A folding propeller blade needs a journal to swing on, 92° each way. The blade's root is 13 mm thick and has an aluminium eye with a 6.1 mm bore. It lies between a hub and a cap plate whose faces are 18.6 mm apart; each has a round seat for the journal, 6.1 mm across and 1.5 mm deep. An M4 screw runs through the whole stack. At full speed the blade pulls sideways with about 2 kN. The propeller works in rain and dust, and 2,400 journals are needed a year.

The blade should turn on something smooth and hard, not on a screw thread, so I put a sleeve round the M4 screw. It is 6 mm outside with a 4.1 mm bore. Its length is 18.6 + 2 × 1.5 = 21.6 mm, so both ends sit in their seats and hub and cap share the pull.

Between the seats the sleeve works as a short beam. With 2 kN spread over the root, the moment is about 6.7 N m; over 16.6 mm³ that gives roughly 400 MPa, without counting the screw. Soft stainless would yield, so I take 420 steel and harden it to 48 HRC, which also resists wear against the eye. It is turned and drilled from bar and faced to length before hardening. Edges broken by 0.2 mm help it into eye and seats.

The model, in CadQuery:

```python
"""Pivot bush."""

import cadquery as cq

PIVOT_D = 6
HUB_T = 9
PIVOT_BORE, PIVOT_SEAT = 4.1, 1.5  # the blade turns on a bush that is clamped between hub and cap, and let into both
WASHER_T = 1.6
CUSHION_GAP = 2.4
BLADE_ROOT_T = 13
CAP_Z = HUB_T + 2 * WASHER_T + BLADE_ROOT_T + CUSHION_GAP
PIVOT_L = CAP_Z - HUB_T + 2 * PIVOT_SEAT


def post_profile(diameter, length, edge=0.3):
    return [(diameter / 2 - edge, length), (diameter / 2, length - edge), (diameter / 2, edge), (diameter / 2 - edge, 0)]


result = (
    cq.Workplane("XZ")
    .polyline([(PIVOT_BORE / 2, PIVOT_L), *post_profile(PIVOT_D, PIVOT_L, 0.2), (PIVOT_BORE / 2, 0)])
    .close()
    .revolve(360, (0, 0, 0), (0, 1, 0))
)
```
